The last housing on a welding robot presents its tool flange and encloses a circuit board.

Datum: its joint face on the wrist's collar, distances toward the tool.
- Collar: Ø88; spigot Ø59.92 × 3; eight M3 threads on Ø70, 10° either side of each diagonal; Ø4 dowel at 90° on Ø70, 5 mm proud
- Board and leads: Ø57, to 22 mm depth
- Flange to ISO 9409-1-50-4-M6, its pin at 270°, no further than 40 mm
- M8 × 1 connector at 270°, M10 × 1 push buttons at 0° and 180°; bodies up to 12.4 mm across
- A handle can cover the flange side: Ø79 outside, Ø74.4 inside, its rib Ø67
- It opens without disturbing the wrist
- 10 kg payload; 70 N m at peak
- IP54
- 500 a year

Accurate round seats at 500 a year suit turning. I use 6061-T6, mill the ports and anodise it.

The body is 36 mm long. It starts at Ø88 to match the collar and steps to Ø78 for the handle. A Ø60 room, 23.5 mm deep, holds board and leads. The 12.5 mm floor takes M6 holes 11 mm deep that stay blind, so no water enters there. Their ends are cut flat, which leaves 1.5 mm of floor: the point of a common 118° drill is just as long and would break through. Under the Ø31.5 recess 6.3 mm remain.

The eight M3 screws go in from the flange side, in counterbores outside the Ø63 rim, where the handle hides them. They reach the collar directly, so the wrist stays closed up. The dowel fixes the angle.

An O-ring groove outside the screw circle seals the joint face; the screws themselves get sealant. Spot faces of Ø13 at radius 38 give connector and buttons a flat seat, with 8 mm of wall for their threads.

CAD program (build123d, mm):

```python
"""Tool end. Its joint face lies at z = -8, and z grows more negative toward the tool."""

import math
from types import SimpleNamespace
from build123d import *

JOINT_SIZES = dict(
    name=("Large", "Elbow", "Wrist"),
    barrel=(152, 117, 88),
    length=(182, 142, 110),
    branch_z=(94, 79, 62),
    branch_x=(90, 66, 52),
    blend=(8, 5, 8),
    cap_t=(3, 2.5, 2.5),
    mark_angles=((0, 180), (180,), (180,)),
    pry_angle=(180, 180, 270),
    # Housing's inside
    cap_play=(0.6, 0.5, 0.4),
    wall=(5.5, 5, 4),
    mouth_wall=(5.5, 5, 5),
    bulkhead=(16, 10, 8),
    plate=(18, 11, 11),
    cord=(2, 1.5, 1.5),
    # Output flange, and the screws and dowels that hold the next link on it
    flange=(139, 105, 76),
    flange_t=(8, 6, 4),
    flange_hub=(66, 60, 42),
    flange_hub_h=(8, 8, 5),
    link_screw=((6, 20), (4, 14), (3, 10)),
    link_hole=(15.5, 11, 9),
    dowel_circle=(112, 80, 54),
    dowel=((6, 16), (5, 12), (3, 10)),
    shank=(5, 4, 2.5),  # of the diamond pins
    # Strain-wave gear and crossed roller bearing: one unit at elbow and wrists, a gear set and a larger bearing of its own on axes 1 and 2
    own_bearing=(True, False, False),
    gear_size=(40, 25, 17),
    ratio=(120, 100, 120),
    hub=(100, 64, 47),
    gear_body=(112, 86, 62),
    gear_flange=(135, 105, 78),
    gear_pilot=(106, 70, 50),
    main_bearing_w=(18, 18, 14),
    shoulder=(54, 42, 32),
    gear_flange_t=(14, 9, 6),
    gear_pilot_h=(4, 3, 3),
    cup=(101, 63.5, 43),
    cup_boss=(64, 40, 27),
    cup_boss_t=(6, 5, 3),
    gear_circle=(126, 96, 70),
    gear_screw=((6, 50), (5, 25), (4, 20)),
    gear_seal=(110, 77, 55),
    output_circle=(50, 42, 27),
    output_screws=(8, 8, 6),
    output_screw=((8, 40), (8, 20), (5, 14)),
    head_seat=(None, 4, 2),
    # Hollow output shaft
    quill=(22, 15, 12),
    quill_bore=(18, 12, 9),
    collar=(32, 24, 16),
    collar_h=(3, 3, 2),
    # Motor, its shaft and its bearings
    can=(114, 86, 62),
    can_flange=(139, 105, 78),
    can_flange_t=(9, 8, 7),
    nose=(54, 39, 31),
    stator=(98, 74, 50),
    stator_bore=(66, 51, 35),
    stack=(37, 30, 15),
    overhang=(5, 3, 0),  # of the stack, beyond the rotor's hub and round the front bearing's nose
    end_turn=(5, 4, 3),
    rotor_bore=(38, 28, 22),
    shaft_bore=(26, 19, 14),
    cam_seat=(30, 23, 17),
    lip_seal=((32, 42, 4), (24, 32, 4), (18, 24, 3)),
    bearing=((35, 47, 7), (25, 32, 4), (20, 27, 4)),
    bearing_name=("6807", "6705", "6704"),
    rear_flange_t=(3, 2, 2),
    snap_ring=((34, 38.5, 1.5), (24, 27, 1.2), (19.2, 21.6, 1.2)),
    tail_seal=((28, 4), (21, 3), (16, 3)),
    # Brake, encoders and board
    brake=(76, 56, 40),
    brake_h=(18, 12, 10),
    brake_seat=(33, 24, 19),
    ring=(44, 33, 26),
    ring_seat=(32, 23, 18),
    ring_h=(3.5, 3.5, 2.5),
    output_ring=(40, 28, 24),
    output_ring_h=(5, 5, 4),
    ring_screw=((3, 8), (3, 6), (2.5, 6)),
    small_screw=(4, 3, 3),
    motor_screw_l=(14, 12, 10),
    block_screw_l=(20, 16, None),
    stud=((14, 8), (10, 6), (10, 6)),
    cap_screw_l=(10, 8, 8),
    long_pillar=(22, 16, 13),
    pillar=(10, 9, 8),
    top_pillar=(12, 8, 7),
    pillar_nose=(6, 4.5, 4.5),
    board=(128, 100, 76),
    board_pin=((3, 36), (3, 30), (3, 26)),
    # Wiring; a terminal block is long, deep and high, and has its pitch and the height of its mouths
    wire=(3, 3, 2),
    shaft_wire=(3, 2, 2),
    harness_x=(62, 50, 37),
    branch_amps=(30, 30, 15),
    shaft_amps=(30, 15, 15),
    lead=(3, 2.4, 1.8),
    lead_slot=(12, 10, 8),
    lead_x=(66.5, 50.5, 37),
    small_lead_r=(42, 31.5, 23),
    bridge_r=(42, 31.5, 23.3),
    terminal=((19, 12.5, 21.5), (15.2, 9.5, 15), (11.4, 7.3, 8.5)),
    terminal_mouths=((6.35, 5.5), (5.08, 4.5), (3.81, 3)),
    # Ratings; a motor's amperes are the crest of its phase current
    motor_nm=(3.9, 1.9, 0.44),
    motor_amps=(29, 18, 5),
    peak_amps=(44, 27, 9),
    terminal_amps=(32, 24, 13.5),
    brake_nm=(4, 2, 0.6),
    rated=(330, 140, 39),
    peak=(500, 204, 70),
    speed=(120, 180, 180),
    gear_grams=(1700, 1500, 640),
    stator_grams=(930, 410, 95),
    rotor_grams=(370, 230, 60),
    brake_grams=(530, 230, 100),
)
FOIL_T = 0.5
BOARD_T = 1.6
CABLE_PLATE_T = 1
BRAKE_FLANGE_T = 2
WAVE_T = 1
BRANCH_STEP = 1
LEAD_IN = 0.5
NOSE_ROOM = 1
WAY_PLAY = 0.6
PILLAR_ANGLES = (90, 225, 315)
MOTOR_SCREW_ANGLES = (0, 120)
BLOCK_SCREW_ANGLES = (255, 285)
SENSOR = (5, 5, 1.5)
AIR_GAP = 0.5
POST_ANGLES = {"branch": 30, "shaft": 60}
BUS_PLUGS = {30: (22, 26, 8.5), 15: (16, 18, 6)}
CLEARANCE = {3: 3.4, 4: 4.5, 5: 5.5, 6: 6.6, 8: 9, 10: 11}
HEAD = {3: 5.5, 4: 7, 5: 8.5, 6: 10, 8: 13, 10: 16}
COUNTERSUNK = 2.24


def stacked(column):
    """One size of joint, with the heights at which its parts stand."""
    s = SimpleNamespace(**{key: values[column] for key, values in JOINT_SIZES.items()})
    s.bore, s.mouth, s.branch = s.barrel - 2 * s.wall, s.barrel - 2 * s.mouth_wall, s.barrel - BRANCH_STEP
    s.rim = s.length - FOIL_T - s.cap_t
    s.cap_seat = s.bore + 1
    s.cap_spigot = s.cap_seat - s.cap_play
    s.cup_z = s.flange_t + s.main_bearing_w
    s.boss_top = s.cup_z + s.cup_boss_t
    s.under = s.shoulder - s.bulkhead
    s.dowel_in = s.dowel[1] - s.flange_t + 0.5
    s.dowel_hole = s.dowel_in + 1
    s.way = HEAD[s.link_screw[0]] + WAY_PLAY
    s.counterbore = HEAD[s.output_screw[0]] + 0.5
    s.tail = s.quill - 0.5
    s.seal_circle = s.barrel - s.mouth_wall
    s.gear_face = s.shoulder + s.gear_flange_t
    s.gear_top = s.gear_face + s.gear_pilot_h
    s.seal_z = s.gear_top + 0.5
    s.washer_z = s.seal_z + s.lip_seal[2] + 1
    s.front_z = s.washer_z + WAVE_T
    s.floor = s.front_z + s.bearing[2]
    s.rotor_hub_z = s.floor + NOSE_ROOM
    s.stack_z = s.rotor_hub_z - s.overhang
    s.well_z = s.stack_z - s.end_turn - 1
    s.stack_top = s.stack_z + s.stack
    s.lead_z = s.stack_top + (s.end_turn + 1) / 2
    s.can_top = s.stack_top + s.end_turn + 2
    s.brake_z = s.can_top + s.rear_flange_t
    s.rear_z = s.brake_z - s.bearing[2]
    s.pillar_z = s.brake_z + BRAKE_FLANGE_T
    s.brake_hub_z = s.pillar_z + 1
    s.board_z = s.pillar_z + s.long_pillar
    s.board_top = s.board_z + BOARD_T
    s.shaft_top = s.board_z - SENSOR[2] - AIR_GAP
    s.ring_z = s.shaft_top - s.ring_h
    s.tail_seal_z = s.shaft_top - s.tail_seal[1] - 0.5
    s.output_ring_z = s.board_top + SENSOR[2] + AIR_GAP
    s.quill_top = s.output_ring_z + s.output_ring_h
    s.post = s.long_pillar + 2
    s.lug_z = s.pillar_z + s.post
    s.cable_plate_z = s.board_top + s.pillar
    s.cap_boss_z = s.cable_plate_z + CABLE_PLATE_T + s.top_pillar
    s.nose_h = s.length - FOIL_T - (COUNTERSUNK * s.small_screw - s.pillar_nose) / 2 - s.cap_boss_z
    s.pillar_circle = (s.can + s.stator) / 2
    s.plugs = {"branch": BUS_PLUGS[s.branch_amps], "shaft": BUS_PLUGS[s.shaft_amps]}
    s.plug_r = s.output_ring / 2 + 1
    s.release_r = s.brake / 2 - 3
    s.can_hole_angles = sorted((*PILLAR_ANGLES, *MOTOR_SCREW_ANGLES, *POST_ANGLES.values(), *(BLOCK_SCREW_ANGLES if s.block_screw_l else ())))
    s.lead_pitch = s.lead + 0.2
    return s


LARGE, ELBOW, WRIST = SIZES = [stacked(column) for column in range(3)]
COLLAR_T, TOOL_BAND, TOOL_STEP, TOOL_D, TOOL_FACE, TOOL_FLANGE = 8, -14.5, -19, 78, -38, -44
FLANGE_D, FLANGE_CIRCLE, FLANGE_RECESS, FLANGE_SCREW, FLANGE_PIN = 63, 50, (31.5, 6.2), (6, 16), (6, 12)  # ISO 9409-1-50-4-M6
TOOL_BORE = 60
TOOL_FLOOR = -31.5
TOOL_CIRCLE = 70
TOOL_SCREW_ANGLES = [quarter + angle for quarter in range(0, 360, 90) for angle in (35, 55)]
TOOL_SCREW = (3, 30)
TOOL_SCREW_Z = -32
TOOL_COUNTERBORE = 6
TOOL_DOWEL = (4, 10)
TOOL_DOWEL_ANGLE = 90
FLANGE_HOLE_DEPTH, TOOL_SEAL, TOOL_GROOVE = 11, (79.5, 1.5), (2, 1.15)
PORT_Z, SOCKET_ANGLE, BUTTON_ANGLES, SOCKET_THREAD, BUTTON_THREAD, PORT_SPOT = -26, 270, (0, 180), 8, 10, (13, 38)
UP = (Align.CENTER, Align.CENTER, Align.MIN)
DOWN = (Align.CENTER, Align.CENTER, Align.MAX)


def chamfered(profile):
    """The corners (diameter, z) of a turned profile; a third number chamfers that corner."""
    out = []
    for before, here, after in zip(profile[-1:] + profile[:-1], profile, profile[1:] + profile[:1]):
        if len(here) == 2:
            out.append(here)
            continue
        for other in (before, after):
            share = here[2] / math.hypot((other[0] - here[0]) / 2, other[1] - here[1])
            out.append((here[0] + (other[0] - here[0]) * share, here[1] + (other[1] - here[1]) * share))
    return out


def half_section(profile, radii=()):
    """A profile as a sketch to revolve about Z; radii: (number of the corner, radius)."""
    corners = [(d / 2, z) for d, z in chamfered(profile)]
    with BuildSketch() as sketch:
        Polygon(*corners, align=None)
        for number, radius in radii:
            fillet(sketch.vertices().sort_by_distance((*corners[number], 0))[0], radius)
    return Plane.XZ * sketch.sketch


def polar(radius, angle, z=0):
    return Vector(radius * math.cos(math.radians(angle)), radius * math.sin(math.radians(angle)), z)


def around(circle, angles, z=0):
    """Places on a bolt circle."""
    return [Pos(polar(circle / 2, angle, z)) for angle in angles]


def spaced(count, first=0):
    return [first + 360 * k / count for k in range(count)]


def radial(radius, angle, z):
    """A place on a round wall, its z pointing outward and its x along the wall's axis."""
    return Plane(polar(radius, angle, z), x_dir=(0, 0, 1), z_dir=polar(1, angle)).location


def seal_groove(seal, groove):
    """What a face gives up below z = 0 for an O-ring of that bore and cord."""
    middle, (width, depth) = sum(seal), groove
    return turned([(middle - width, 0), (middle - width, -depth), (middle + width, -depth), (middle + width, 0)])


def turned(profile):
    with BuildPart() as part:
        revolve(half_section(profile), Axis.Z)
    return part.part


def tool_screw_places(z):
    """The tool end's screws go in from the flange's side, where the grip covers them."""
    return [place * Rot(180, 0, 0) for place in around(TOOL_CIRCLE, TOOL_SCREW_ANGLES, z)]


def tool_dowel_place(z):
    return Pos(polar(TOOL_CIRCLE / 2, TOOL_DOWEL_ANGLE, z))


def tool_end_profile():
    recess = TOOL_FLANGE + FLANGE_RECESS[1]
    return [(0, recess), (FLANGE_RECESS[0], recess), (FLANGE_RECESS[0], TOOL_FLANGE, LEAD_IN), (FLANGE_D, TOOL_FLANGE, LEAD_IN), (FLANGE_D, TOOL_FACE), (TOOL_D, TOOL_FACE, LEAD_IN), (TOOL_D, TOOL_STEP),
            (WRIST.barrel, TOOL_BAND), (WRIST.barrel, -COLLAR_T, 0.6), (TOOL_BORE, -COLLAR_T, LEAD_IN), (TOOL_BORE, TOOL_FLOOR), (0, TOOL_FLOOR)]


def port(angle):
    return radial(PORT_SPOT[1], angle, PORT_Z)


with BuildPart() as part:
    revolve(half_section(tool_end_profile()), Axis.Z)
    add(Pos(0, 0, -COLLAR_T) * seal_groove(TOOL_SEAL, TOOL_GROOVE), mode=Mode.SUBTRACT)
    with Locations(*around(FLANGE_CIRCLE, spaced(4, 45), TOOL_FLANGE)):
        Cylinder(FLANGE_SCREW[0] / 2, FLANGE_HOLE_DEPTH, align=UP, mode=Mode.SUBTRACT)
    with Locations(*around(FLANGE_CIRCLE, [SOCKET_ANGLE], TOOL_FLANGE)):
        Cylinder(FLANGE_PIN[0] / 2, FLANGE_PIN[0], align=UP, mode=Mode.SUBTRACT)
    with Locations(*tool_screw_places(TOOL_FACE)):
        Cylinder(TOOL_COUNTERBORE / 2, TOOL_SCREW_Z - TOOL_FACE, align=DOWN, mode=Mode.SUBTRACT)
        Cylinder(CLEARANCE[TOOL_SCREW[0]] / 2, -COLLAR_T - TOOL_FACE, align=DOWN, mode=Mode.SUBTRACT)
    with Locations(tool_dowel_place(-COLLAR_T)):
        Cylinder(TOOL_DOWEL[0] / 2, TOOL_DOWEL[1] / 2 + 1, align=DOWN, mode=Mode.SUBTRACT)
    for angle, thread in ((SOCKET_ANGLE, SOCKET_THREAD), *((angle, BUTTON_THREAD) for angle in BUTTON_ANGLES)):
        with Locations(port(angle)):
            Cylinder(PORT_SPOT[0] / 2, 10, align=UP, mode=Mode.SUBTRACT)
            Cylinder(thread / 2, 10, align=DOWN, mode=Mode.SUBTRACT)

result = part.part
```
